The rear end of a crusher's toggle bears on this sliding block, lowered in by crane, which sets the discharge gap by moving 30 mm back or 23 mm forward; 40 are needed a year, for rain and rock dust. With heights from the lower guides and depths from the shims behind it, the toggle's round end is centred 155 mm up and 130 mm forward and pushes with 580 kN, backward and 18 degrees upward, through a pad 864 x 90 mm whose back lies 45 mm behind that centre, held by four M12 bolts 822 mm apart across and 62 mm apart up its face; the shims reach 275 mm up, two M24 draw bolts enter 145 mm up and 270 mm off the middle, and a jack screw's 26.5 mm point 115 mm up. Upper guides 281 mm up take the lift, with fixed M20 clamp screws 494 mm off the middle, between side faces 1048 mm apart.

The thrust splits into 580 × cos 18 = 552 kN on the shims and 580 × sin 18 = 179 kN of lift. Its line meets the back 155 + 130 × tan 18 = 197 mm up. That is inside the shims' height, so the seat is pressed flat and does not tip.

It is cast in steel on a foam pattern, which suits 40 a year, then stress-relieved and milled. A solid nose carries the pad, with at least 73 mm of steel behind it away from the holes. Above and below the nose, three 40 mm ribs brace the 45 mm back plate, and pockets between them save weight.

The end shoes are 280.5 mm high and 1047.5 mm apart outside, which leaves 0.5 mm of play in height and 0.25 mm a side. A T-slot runs the length of each shoe, so the clamp screws can stay in place while the seat slides, and then draw it up against the upper guides.

A 28 mm socket takes the jack screw's point. A web on top has two sling slots.

The part in CadQuery (millimetres):

```python
"""Adjusting seat: its back on y = 0, the toggle toward +y, and the lower guides at z = 100.

TOGGLE_REAR, SEAT_REAR and SHOE_FRONT count y from the crusher's shaft instead.
"""

from math import cos, radians, sin
import cadquery as cq

TOGGLE_SLOPE = 18
TOGGLE_REAR = cq.Vector(0, -60, 255)
ROOT_R = 12
GUIDE_SIDE = 524
GUIDE_Z = (100, 381)
CLAMP_X = 494
PAD_HALF = 432
PAD_HEIGHT = 90
PAD_FACE = 8
PAD_BACK = 45
PAD_TAP = 30
KEEPER_HOLE_X = 411
KEEPER_PITCH = 62
GUIDE_PLAY = 0.5  # across and under the shoes, which bear before a draw bolt or the jack screw can bind
SEAT_REAR, SEAT_HALF = -190, GUIDE_SIDE - GUIDE_PLAY / 2
SEAT_BOTTOM, SEAT_TOP = GUIDE_Z[0] + GUIDE_PLAY, GUIDE_Z[1]  # the clamp screws draw the shoes up against the guides that take the toggle's lift
T_THROAT, T_ROOM, T_DEPTH = 22, (37, 16), 38  # DIN 650 T-slot 22 along each shoe
SEAT_WALL, SEAT_NOSE, SHOE_X, SHOE_FRONT, SEAT_RIB_XS, SEAT_RIB = 45, 70, 455, 20, (-270, 0, 270), 40
SHOE_CHAMFER, PAD_SLOT = 3, (2 * PAD_HALF + 24, PAD_HEIGHT + 0.5, 11)
CREST_TOP, CREST_HALF, CREST_FOOT_HALF, CREST = 458, 320, 425, 20  # the seat's lifting web
SLOT_X, SLOT_Z, SLOT_SIZE = 180, 415, (122, 42)
JACK_Z = 215
JACK_POINT = 28
JACK_SOCKET = 15
DRAW_D = 24
DRAW_X = 270
DRAW_Z = 245
DRAW_DEPTH = 36
PAD_BOLT_D = 12
RUN_OUT = 10
SIDES = (1, -1)


def heading(angle):
    """The direction in the side view at an angle from +y toward +z."""
    return cq.Vector(0, cos(radians(angle)), sin(radians(angle)))


SEAT_PAD = cq.Plane(TOGGLE_REAR - cq.Vector(0, SEAT_REAR, 0), (1, 0, 0), heading(-TOGGLE_SLOPE))  # in the seat's frame


def side_view(place, y, z):
    """A point of a place, as the side view sees it."""
    point = place.toWorldCoords((0, y, z))
    return point.y, point.z


def block(xs, ys, zs, radius=0):
    """A box between pairs of coordinates, with all edges rounded if a radius is given."""
    box = cq.Workplane().box(*(abs(b - a) for a, b in (xs, ys, zs)))
    if radius:
        box = box.edges().fillet(radius)
    return box.translate((sum(xs) / 2, sum(ys) / 2, sum(zs) / 2))


def seat_casting():
    """The adjusting seat before it is slotted and drilled."""
    bottom, front = SEAT_BOTTOM, SHOE_FRONT - SEAT_REAR
    low, high = (side_view(SEAT_PAD, y, -PAD_FACE) for y in (SEAT_NOSE, -SEAT_NOSE))
    walls = [-SHOE_X, *[x + s * SEAT_RIB / 2 for x in SEAT_RIB_XS for s in (-1, 1)], SHOE_X]

    # Back plate and nose, with pockets between the ribs, and a shoe for each guide
    seat = (
        cq.Workplane("YZ", origin=(-SHOE_X, 0, 0))
        .polyline([(0, bottom), (SEAT_WALL + ROOT_R + 3, bottom), low, high, (SEAT_WALL + ROOT_R + 3, SEAT_TOP), (0, SEAT_TOP)])
        .close()
        .extrude(2 * SHOE_X)
    )
    for xs in zip(walls[::2], walls[1::2]):
        for zs in ((0, low[1] - 3), (high[1] + 3, CREST_TOP)):
            seat = seat.cut(block(xs, (SEAT_WALL, front), zs, ROOT_R))
    for s in SIDES:
        seat = seat.union(block((s * SHOE_X, s * SEAT_HALF), (0, front), (bottom, SEAT_TOP)))

    # Lifting web with two sling slots
    web = (
        cq.Workplane("XZ")
        .polyline([(-CREST_FOOT_HALF, SEAT_TOP), (CREST_FOOT_HALF, SEAT_TOP), (CREST_HALF, CREST_TOP), (-CREST_HALF, CREST_TOP)])
        .close()
        .extrude(-CREST)
        .edges("|Y")
        .edges(">Z")
        .fillet(3)
    )
    slots = (
        cq.Workplane("XZ")
        .pushPoints([(s * SLOT_X, SLOT_Z) for s in SIDES])
        .placeSketch(cq.Sketch().trapezoid(*SLOT_SIZE, 72, angle=180))
        .extrude(-CREST)
        .edges("|Y")
        .fillet(3)
    )
    return seat.union(web.cut(slots))


def t_slots():
    """Throat and head room along each shoe, as spans of x and z."""
    floor = SEAT_TOP - T_DEPTH
    return [((s * CLAMP_X - width / 2, s * CLAMP_X + width / 2), (floor, floor + height)) for s in SIDES for width, height in ((T_THROAT, T_DEPTH + 1), T_ROOM)]


seat = (
    seat_casting()
    .edges("|Y")
    .filter(lambda e: abs(e.Center().x) > SEAT_HALF - 1)
    .chamfer(SHOE_CHAMFER)
)
for xs, zs in t_slots():
    seat = seat.cut(block(xs, (0, SHOE_FRONT - SEAT_REAR), zs))

# Slot and threads for the pad, threads for the draw bolts, socket for the jack screw
pad_slot = (
    cq.Workplane(SEAT_PAD)
    .rect(*PAD_SLOT[:2])
    .extrude(-PAD_BACK)
    .edges(cq.selectors.ParallelDirSelector(SEAT_PAD.zDir))
    .fillet(PAD_SLOT[2])
)
seat = (
    seat
    .cut(pad_slot)
    .cut(
        cq.Workplane(SEAT_PAD)
        .workplane(offset=-PAD_BACK)
        .rarray(2 * KEEPER_HOLE_X, KEEPER_PITCH, 2, 2)
        .circle(PAD_BOLT_D / 2)
        .extrude(-PAD_TAP)
    )
    .cut(
        cq.Workplane("XZ")
        .pushPoints([(s * DRAW_X, DRAW_Z) for s in SIDES])
        .circle(DRAW_D / 2)
        .extrude(-(DRAW_DEPTH + RUN_OUT))
    )
    .cut(cq.Workplane("XZ").center(0, JACK_Z).circle(JACK_POINT / 2).extrude(-JACK_SOCKET))
)

result = seat
```
